A round carrier stands over a robot vacuum that drives out forwards between its two front legs. Design that leg; the same piece serves left and right. Heights are from the floor, radii from the carrier's vertical axis.

- Carrier floor: underside at 104 mm, edge radius 180 mm. It has a recess 3 mm deep, 60 mm wide at radius 130, where its corners are rounded to 24 mm, widening to about 97 mm at the edge.
- In the recess are three round pockets, 6.5 mm across and up to height 115, with 3.3 mm holes above. They lie at radial distance 164, 35 to either side, and at 141 on the centre line.
- Caster: two ball bearings 5 × 11 × 5 on an upright axis at radius 175, outer faces at heights 40 and 62.
- The leg's centre line is 59° from straight ahead. Stay 124 mm clear of the carrier's fore-and-aft centre plane up to height 80.
- Load: 54 N upward; 14 N sideways at the floor.
- 60,000 a year.

The caster pushes up, so the leg should bear on the carrier's floor directly and leave its screws to hold it in place. A 3 mm flange fills the recess, and three bosses enter the pockets, where 2.9 mm tapping screws reach them from above.

The sideways 14 N acts 104 mm below the flange: 1.5 N m. Over the 23 mm between the screw rows that is 63 N, light work for these screws.

I mould it in PC-ABS, tougher than plain ABS for a part that meets skirting boards and chair feet. The body is a hollow, round-ended shell with 2.6 mm walls, open at the top so that a plain core forms it. A boss inside holds both bearings, with a shoulder between them that fixes their spacing.

A lip rises outside the floor's edge to height 110.5 and hides the joint. Eleven shallow flutes decorate the outside; they run along the pull, so the cavity forms them without slides.

CAD program (build123d, mm):

```python
"""Leg. Stands at the front; turned about the platform's centre to its place."""

import math
from build123d import *

DRAFT = 0.6
SEAT_DRAFT = 0.52
SMALL_PILOT = 1.7
SMALL_BOSS = 4.6
LARGE_PILOT = 2.3
LARGE_BOSS = 6.2
BUSH = (4, 8, 4)  # sintered bush: bore, outside, length
BEARING = (5, 11, 5)
ADD, CUT, KEEP, TOOL = Mode.ADD, Mode.SUBTRACT, Mode.INTERSECT, Mode.PRIVATE
FRONT = Plane.XZ


def pairs(*places):
    return [(side * x, y) for x, y in places for side in (1, -1)]


def radial(bearing):
    """An upright sketch plane whose features run outward at that bearing."""
    return FRONT.rotated((0, 0, bearing))


def face_of(edges):
    face = Face(Wire(edges))
    return face if face.normal_at().Z > 0 else -face


def figure(*corners):
    """A closed sketch through corners (x, y) or (x, y, fillet radius)."""
    if sum(a[0] * b[1] - a[1] * b[0] for a, b in zip(corners, corners[1:] + corners[:1])) < 0:
        corners = corners[::-1]
    points, runs = [Vector(c[0], c[1]) for c in corners], []
    for k, (point, corner) in enumerate(zip(points, corners)):
        back, on = (points[k - 1] - point).normalized(), (points[(k + 1) % len(points)] - point).normalized()
        radius, half = (*corner, 0)[2], math.radians(back.get_angle(on)) / 2
        reach, rise = radius / math.tan(half), radius / math.sin(half) - radius
        runs.append([point + back * reach, point + (back + on).normalized() * rise, point + on * reach] if radius else [point])
    edges = []
    for run, following in zip(runs, runs[1:] + runs[:1]):
        edges += [Edge.make_three_point_arc(*run)] if len(run) > 1 else []
        edges += [Edge.make_line(run[-1], following[0])] if (run[-1] - following[0]).length > 1e-6 else []
    return face_of(edges)


def feature(solids, mode, on):
    placed = [solid.moved(on.location) for solid in solids]
    if mode != TOOL:
        add(placed, mode=mode)
    return placed[0] if len(placed) == 1 else placed


def pad(sketches, start, end, draft=DRAFT, mode=ADD, on=Plane.XY):
    """Extrudes sketches from start to end; they narrow toward the end by the draft."""
    solids = []
    for sketch in sketches if isinstance(sketches, list) else [sketches]:
        solid = extrude(sketch, abs(end - start), dir=(0, 0, 1), taper=draft, mode=TOOL).solid()
        solids.append((solid if end > start else solid.mirror(Plane.XY)).moved(Pos(Z=start)))
    return feature(solids, mode, on)


def turn(profile, places=((0, 0),), arc=(90, 450), mode=ADD, on=Plane.XY):
    """Revolves a profile of corners (radius, z) about each place, between two bearings."""
    solid = revolve(figure(*profile).moved(radial(arc[0] - 90).location), Axis.Z, arc[1] - arc[0], mode=TOOL).solid()
    return feature([solid.moved(Pos(*place)) for place in places], mode, on)


def pegs(places, start, end, d, draft=DRAFT, mode=ADD, on=Plane.XY):
    """Round posts, d across at their end and wider toward their start by the draft."""
    return turn([(0, start), (d / 2 + abs(end - start) * math.tan(math.radians(draft)), start), (d / 2, end), (0, end)], places, mode=mode, on=on)


def holes(places, start, end, d, draft=0, on=Plane.XY):
    return pegs(places, start, end, d, draft, CUT, on)


def seats(places, mouth, end, d):
    """Drafted holes for what is pressed in: 0.09 tight at their end."""
    return holes(places, mouth + math.copysign(0.3, mouth - end), end, d - 0.09, SEAT_DRAFT)


def pilots(places, mouth, end, large=False, on=Plane.XY):
    """Cored holes for tapping screws, to size at their mouth."""
    d = (LARGE_PILOT if large else SMALL_PILOT) + 0.04 - 2 * abs(end - mouth) * math.tan(math.radians(DRAFT))
    holes(places, mouth + math.copysign(0.3, mouth - end), end, d, DRAFT, on)


def bosses(places, root, top, large=False, deep=None, on=Plane.XY):
    """Bosses with pilot holes for tapping screws."""
    way = math.copysign(1, top - root)
    pegs(places, root - way * 0.2, top, LARGE_BOSS if large else SMALL_BOSS, on=on)
    pilots(places, top, top - way * (deep or min(abs(top - root), 15)), large, on)


STEM = dict(d=BEARING[0], span=22, play=0.1, clip=(4, 9, 0.7))
PAN_R = 181
PAN_UNDER = 104
PAN_TOP = 107
LEG_R = 184
LEG_AXIS = 180
LEG_FOOT = 40
LEG_TOP = 110.5
LEG_HALF = 29
LEG_WALL = 2.6
STEM_R = 175
LEG_FLUTES = 11
FLUTE_PITCH = 4.4
STEM_TOP = LEG_FOOT + STEM["span"]
LEG_FLANGE, LEG_SCREWS, LEG_BOSS_TOP = (49, 30, 130), [*pairs((35, -164)), (0, -141)], 115  # half widths outside and inside, inner radius


def bush_seats(places, start, end, sizes=BUSH):
    """Seats for two bushes or bearings, whose far faces lie at start and end, with a shoulder between."""
    way, (_, bore, long) = math.copysign(1, end - start), sizes
    seats(places, start - way, start + way * long, bore)
    seats(places, end + way, end - way * long, bore)
    holes(places, start, end, bore - 1.4, 0.6)


def drum(radius_at, inset, span=(0, 230)):
    """The solid inside a leaning wall."""
    return turn([(0, span[0]), *((radius_at(z) - inset, z) for z in span), (0, span[1])], mode=TOOL)


def leg_flange(grow):
    """Seen from below, with the leg at the front."""
    outside, inside, radius = LEG_FLANGE[0] + grow, LEG_FLANGE[1] + grow, LEG_FLANGE[2] - grow
    return figure((-outside - 6, -LEG_R - 6), (outside + 6, -LEG_R - 6), (inside, -radius, 24 + grow), (-inside, -radius, 24 + grow))


def outer_radius(z):
    """Of the leg's outside, at a height."""
    return LEG_R - (LEG_TOP - z) * math.tan(math.radians(DRAFT))


def bullet(inset):
    half = LEG_HALF - inset
    profile = [(0, LEG_FOOT + inset), (half - 2.5, LEG_FOOT + inset, 20 - inset), (half, PAN_UNDER + inset, 5 + inset), (half + 7 + inset, PAN_UNDER + inset), (half + 7 + inset, LEG_TOP + 1), (0, LEG_TOP + 1)]
    return turn(profile, [(0, -LEG_AXIS)], mode=TOOL) & drum(outer_radius, inset)


with BuildPart() as leg:
    turn([(0, PAN_UNDER), (outer_radius(PAN_UNDER), PAN_UNDER, 2), (LEG_R, LEG_TOP), (PAN_R + 0.1, LEG_TOP), (PAN_R - 0.1, PAN_TOP), (0, PAN_TOP)])
    pad(leg_flange(0), PAN_UNDER - 1, LEG_TOP + 1, 0, KEEP)
    add(bullet(0) & pad(leg_flange(20), 0, PAN_UNDER + 2, 0, TOOL))
    add(bullet(LEG_WALL), mode=CUT)
    add(pegs([(0, -STEM_R)], LEG_FOOT + 1, STEM_TOP, BEARING[1] + 4.4, mode=TOOL) & bullet(1))
    bush_seats([(0, -STEM_R)], LEG_FOOT, STEM_TOP, BEARING)
    bosses(LEG_SCREWS, PAN_TOP - 1, LEG_BOSS_TOP, True, deep=8.6)
    flute = Solid.make_cylinder(3.2, PAN_UNDER - LEG_FOOT, Plane((0, -outer_radius(LEG_FOOT - 4) - 3, LEG_FOOT - 4), z_dir=(0, -math.tan(math.radians(DRAFT)), 1)))
    add([flute.rotate(Axis.Z, math.degrees((k - (LEG_FLUTES - 1) / 2) * FLUTE_PITCH / LEG_R)) for k in range(LEG_FLUTES)], mode=CUT)

result = leg.part
```
